In a drop-out fuse, a small lever is held down by the fuse link. Once the link melts, a spring must throw the lever through 105° and keep it pressed on its stop. That spring is your part; 20,000 a year.

Work from the lever's axle, a 5 mm pin. The lever is a trough with 12.2 mm between its walls, and its floor lies 7.5 mm from the axle's centre. The fixed body offers a flat face 6 mm from the centre. Armed, the two faces stand 53° apart; thrown, they stand 158° apart. The link carries the armed torque for years, so keep that near 0.2 N·m. At the end of the throw something must still be left. Hot gas blows past, and the whole thing is outdoors.

A torsion coil round the axle fits inside the trough and needs no fixing: one leg presses on the body, the other on the lever's floor.

The torque should stay within 0.2 N·m when armed yet last beyond 105°, which calls for a soft spring wound far. I use 1.2 mm stainless spring wire, a mean coil diameter of 9 mm and 8.3 turns. Wound 135°, it gives 190,000 × 1.2⁴ × 2.36 / (64 × 9 × 8.3), about 0.19 N·m. After the throw 30° of winding is left, or 0.04 N·m on the stop. The armed stress is about 1,140 MPa, so the wire must be hard-drawn.

The coil is 11.3 mm long over the wire and fits the 12.2 mm trough. Its 7.8 mm bore leaves room round the pin when wound tight. The straight legs, about 9 and 12 mm, are just long enough to reach their faces. It is made on a spring coiler. The program draws it armed, with its legs 71° apart, so don't coil it to that shape: it would not push the lever at all. Unloaded, the legs must stand 135° further open, at 206°, which leaves 7.9 turns of 9.4 mm mean diameter.

The part in CadQuery (millimetres):

```python
"""Spring of the lever (the flipper), drawn in its armed shape, not as coiled; the lever's axle is the Z axis."""

from math import cos, radians, sin
import cadquery as cq

WEB_ANGLE = 65
WEB_GAP = 6
TONGUE_ANGLE = 12
TONGUE_DROP = 7.5
FLIP_WIRE = 1.2
FLIP_COIL_R = 4.5
FLIP_COILS = 8
FLIP_PITCH = 1.22
FLIP_LEG_ANGLE = 71


def polar(length, angle):
    return cq.Vector(length * cos(radians(angle)), length * sin(radians(angle)), 0)


SPLAY = radians(FLIP_LEG_ANGLE - WEB_ANGLE)
FLIP_BACK_LEG = (WEB_GAP - (FLIP_COIL_R + FLIP_WIRE / 2) * cos(SPLAY)) / sin(SPLAY)
FLIP_FRONT_LEG = (TONGUE_DROP - (FLIP_COIL_R + FLIP_WIRE / 2) * cos(radians(TONGUE_ANGLE))) / sin(radians(TONGUE_ANGLE))
FLIP_WRAP = 360 * FLIP_COILS + 180 - FLIP_LEG_ANGLE
FLIP_L = FLIP_PITCH * FLIP_WRAP / 360

# Wound tighter as the flipper is set
coil = cq.Wire.makeHelix(FLIP_PITCH, FLIP_L, FLIP_COIL_R).Edges()[0]
start, end = coil.startPoint(), coil.endPoint()
back = cq.Edge.makeLine(start - cq.Vector(0, FLIP_BACK_LEG, 0), start)
front = cq.Edge.makeLine(end, end + polar(FLIP_FRONT_LEG, 90 + FLIP_WRAP))
path = cq.Wire.assembleEdges([back, coil, front])

spring = (
    cq.Workplane("ZX", origin=back.startPoint().toTuple())
    .circle(FLIP_WIRE / 2)
    .sweep(path, isFrenet=True, transition="transformed")
)

result = spring
```
